Three of these panels side by side form one wall of a toy cabinet that children press together; 120,000 are needed a year. Measured from the panel's centreline at the base's top face, the base has 4.4 mm holes at 8 mm to each side, and a 3.2 mm strip with a 4.4 mm hole on the centreline lies 172.8 mm up. The next panels stand at 32 mm centres with their edges 17.6 mm from the centreline, and carry 3.1 mm long pegs every 16 mm, from 6.4 mm up on one side and 14.4 mm on the other; at the wall's front, a 3.2 mm strip with 4.4 mm holes every 8 mm, the first 6.4 mm up, lies 14.4 mm out instead. Accessories plug into either face on the 8 mm grid with pegs 4.34 mm across, 4.46 mm over two lands and 3.1 mm long, and a lift by one corner can pull 8 N at the foot.

The panel must grip by hand force on all four edges and accept pegs anywhere on its faces. I mould it in ABS, which has enough spring for press fits.

It carries 3 × 21 holes of 4.4 mm and measures 172.8 × 28.8 mm. At 6.4 mm thick, it lets two 3.1 mm pegs enter one hole from opposite faces without meeting.

Two pegs enter the base and one enters the top strip. One long edge has 10 pegs and the other 11, on alternate rows, so they pass between the neighbour's pegs in the 3.2 mm gap. Each peg is 4.34 mm across, with two lands at 4.46 mm that grip. At an estimated 10 N each, the two foot pegs hold 20 N against the 8 N pull.

A 1.5 mm rim, a 1.6 mm web in the middle plane and a 7 mm tube round each hole keep the sections thin. Both faces are drafted from that plane, so the tool needs no slides.

The model, in CadQuery:

```python
"""Wall plate, lying flat. The origin is its middle: the foot is the edge at x = -86.4, and +x is up the wall."""

from math import radians, tan
import cadquery as cq

PITCH = 8
THICK = 6.4  # of the plates
EDGE = 6.4  # from the last hole to a block's edge
HOLE = 4.4
PEG, PEG_LENGTH, LEAD_IN = HOLE - 0.06, 3.1, 0.4
LAND_SPAN, LAND_WIDTH, LAND_LENGTH = HOLE + 0.06, 0.8, 1.2
TUBE = 7  # outside of the tubes round the holes
RIM, WEB = 1.5, 1.6
DRAFT = 1
WALL_ROWS = 21


def half(holes):
    """From a block's middle to its edge."""
    return (holes - 1) * PITCH / 2 + EDGE


def line_of(count):
    return [(k - (count - 1) / 2) * PITCH for k in range(count)]


def grid(columns, rows):
    return [(x, y) for x in line_of(columns) for y in line_of(rows)]


def odd(count):
    return line_of(count)[::2]


def even(count):
    return line_of(count)[1::2]


def turned(*profile):
    """A solid of revolution about z, from (radius, z) corners."""
    return cq.Workplane("XZ").polyline(profile).close().revolve(360, (0, 0, 0), (0, 1, 0))


def peg(length=PEG_LENGTH, diameter=PEG):
    """Along z, with its two lands on y."""
    r, land = diameter / 2, min(LAND_LENGTH, length - 2 * LEAD_IN)
    lands = turned(
        (0, -0.5), (LAND_SPAN / 2, -0.5), (LAND_SPAN / 2, land), (r - 0.02, land + LEAD_IN), (0, land + LEAD_IN)
    ).intersect(cq.Workplane("XY").box(LAND_WIDTH, 2 * HOLE, 2 * HOLE))
    return lands.union(turned((0, -0.5), (r, -0.5), (r, length - LEAD_IN), (r - LEAD_IN, length), (0, length)))


def tube(diameter, thick):
    """The solid round a hole, drafted both ways from the block's middle plane."""
    tip = diameter / 2 - thick / 2 * tan(radians(DRAFT))
    return turned((0, -thick / 2), (tip, -thick / 2), (diameter / 2, 0), (tip, thick / 2), (0, thick / 2))


def on_edges(columns, rows, left=(), right=(), low=(), high=()):
    """Places for pegs that point out of a block's four edges, with their lands across the row."""
    x, y = half(columns), half(rows)
    planes = (
        [cq.Plane((-x, v, 0), (0, 1, 0), (-1, 0, 0)) for v in left]
        + [cq.Plane((x, v, 0), (0, 1, 0), (1, 0, 0)) for v in right]
        + [cq.Plane((u, -y, 0), (1, 0, 0), (0, -1, 0)) for u in low]
        + [cq.Plane((u, y, 0), (1, 0, 0), (0, 1, 0)) for u in high]
    )
    return [cq.Location(plane) for plane in planes]


def block(columns, rows, pegs=(), thick=THICK, web=WEB):
    """A block of the kit: a rim, a web in the middle plane, a tube round each hole and pegs on the edges."""
    width, length = 2 * half(columns), 2 * half(rows)
    holes = grid(columns, rows)
    outline = cq.Sketch().rect(width, length).vertices().fillet(0.8)
    pocket = (
        cq.Workplane("XY", origin=(0, 0, -thick / 2))
        .rect(width - 2 * RIM, length - 2 * RIM)
        .extrude((thick - web) / 2, taper=DRAFT)
    )
    one_tube, one_peg = tube(TUBE, thick).val(), peg().val()
    tubes = cq.Workplane("XY").newObject([one_tube.moved(cq.Location((x, y, 0))) for x, y in holes])
    edge_pegs = cq.Workplane("XY").newObject([one_peg.moved(place) for place in pegs])
    bores = (
        cq.Workplane("XY", origin=(0, 0, -thick))
        .pushPoints(holes)
        .circle(HOLE / 2)
        .extrude(2 * thick)
    )
    return (
        cq.Workplane("XY")
        .placeSketch(outline)
        .extrude(thick / 2, taper=DRAFT)
        .mirror("XY", union=True)
        .cut(pocket)
        .cut(pocket.mirror("XY"))
        .union(tubes)
        .union(edge_pegs)
        .cut(bores)
    )


columns = WALL_ROWS

result = block(columns, 3, pegs=on_edges(columns, 3, left=odd(3), right=even(3), low=even(columns), high=odd(columns)))
```
